- Job: the fixed point for leads that come up from two sprung drive motors and go on to a motor controller. Beyond it the leads must not move.
- Datum: top of the base plate, on the robot's centre line; x across, y along.
- Base plate: M4 threads at x = ±84. An opening for the motors begins 8 mm behind this line.
- Leads: on each side one of 7 mm and one of 5 mm, side by side, centred on x = ±34 and running along y. They need support 60 to 70 mm up, so that they can bow over the motors' 10 mm of travel each way.
- Ties: 3.6 mm wide, 1.2 mm thick.
- A frame member runs along the centre line, its underside 75.5 mm up. Its leg stands on the base plate, 10 mm in front of the line of the threads.
- Load: a 20 N tug along the leads during repairs.
- 20 a year, indoors.

A bridge over the leads' path needs only two feet and a flat top, so one bent strip does it: 2.28 mm 5052 sheet, laser-cut and folded four times into a top-hat shape. It stands 68 mm high, which gives the leads their bow and still passes 7.5 mm under the frame member.

The strip is 14 mm wide, and the leads pull along that width, its stiff direction. A 20 N tug on one pair, 34 mm off the middle, puts 20 x (70 + 34)/140 = 15 N on the nearer leg. That is 15 x 68 = 1020 N mm, or 1020/(2.28 x 14²/6) = 14 MPa. Between leg and screw the same moment twists the flat foot, the weakest place: 1020/(0.3 x 14 x 2.28²) = 47 MPa of shear, under half of the 110 MPa or so at which 5052-H32 yields.

Each pair of leads has two slots, 6.5 x 3 mm, 14.2 mm apart. The tie goes down one and up the other, drawing 12 mm of leads flat onto the top, and it cannot wander along the bar. Two 4.5 mm holes in the feet meet the base threads.

The leads work on the top's rear edge whenever the motors move, and an edge left square by the laser can wear through their rubber. Both long edges of the strip's upper face are therefore rounded to 1 mm, so that the bar can go on either way round. This is done on the flat blank, before folding, so the rounding runs on down the legs and along the feet, where it adds under 5% to the stresses above.

CAD program (FreeCAD, mm):

```python
"""Tie bar."""

import math
import FreeCAD as App
import Part
from FreeCAD import Vector

BRACKET = 2.28
BRACKET_BEND = 2.5
CLEAR = {3: 3.4, 4: 4.5, 5: 5.5, 6: 6.6}
TIE_BAR_Y, TIE_BAR_W, TIE_BAR_H, TIE_BAR_L, TIE_BAR_FOOT = -46, 140, 68, 14, 22
TIE_BAR_HOLES = [(s * (TIE_BAR_W / 2 + 14), TIE_BAR_Y) for s in (1, -1)]
TIE_X = 34
TIE_SPAN = 13
TIE_T = 1.2
TIE_BAR_EDGE = 1  # radius of the edges that the leads bend over


def hat(width, height, foot):
    """Top-hat section, standing on z = 0."""
    x, t = width / 2, BRACKET
    inside, outside = BRACKET_BEND, BRACKET_BEND + BRACKET
    # x, z and radius of each corner
    corners = [
        (-x - foot, 0, 0),
        (-x + t, 0, outside),
        (-x + t, height - t, inside),
        (x - t, height - t, inside),
        (x - t, 0, outside),
        (x + foot, 0, 0),
        (x + foot, t, 0),
        (x, t, inside),
        (x, height, outside),
        (-x, height, outside),
        (-x, t, inside),
        (-x - foot, t, 0),
    ]
    points = [Vector(cx, 0, cz) for cx, cz, _ in corners]
    edges = []
    last = points[-1]
    for k, (_, _, r) in enumerate(corners):
        p = points[k]
        back = (points[k - 1] - p).normalize()
        ahead = (points[(k + 1) % len(points)] - p).normalize()
        start, end = p + back * r, p + ahead * r
        edges.append(Part.LineSegment(last, start).toShape())
        if r:
            middle = p + (back + ahead) * (r * (1 - math.sqrt(0.5)))
            edges.append(Part.Arc(start, middle, end).toShape())
        last = end
    return Part.Face(Part.Wire(edges))


def slot(x, z, length, width, depth):
    """Slot along y, cut down from z."""
    r, y = width / 2, (length - width) / 2
    a, b = Vector(x + r, -y, z), Vector(x + r, y, z)
    c, d = Vector(x - r, y, z), Vector(x - r, -y, z)
    outline = Part.Wire([
        Part.LineSegment(a, b).toShape(),
        Part.Arc(b, Vector(x, length / 2, z), c).toShape(),
        Part.LineSegment(c, d).toShape(),
        Part.Arc(d, Vector(x, -length / 2, z), a).toShape(),
    ])
    return Part.Face(outline).extrude(Vector(0, 0, -depth))


section = hat(TIE_BAR_W, TIE_BAR_H, TIE_BAR_FOOT)
bar = section.translated(Vector(0, -TIE_BAR_L / 2, 0)).extrude(Vector(0, TIE_BAR_L, 0))

for x, _ in TIE_BAR_HOLES:
    bar = bar.cut(Part.makeCylinder(CLEAR[4] / 2, BRACKET + 2, Vector(x, 0, -1)))

for x in [s * TIE_X + e * (TIE_SPAN + TIE_T) / 2 for s in (1, -1) for e in (1, -1)]:
    bar = bar.cut(slot(x, TIE_BAR_H, 6.5, 3, BRACKET))

# Rounded on the flat blank: from the top the fillet runs on round the bends to the ends of the feet
top_edges = [
    e for e in bar.Edges
    if abs(e.CenterOfMass.z - TIE_BAR_H) < 1e-4 and abs(abs(e.CenterOfMass.y) - TIE_BAR_L / 2) < 1e-4
]
bar = bar.makeFillet(TIE_BAR_EDGE, top_edges)

result = bar
Part.show(result)
```
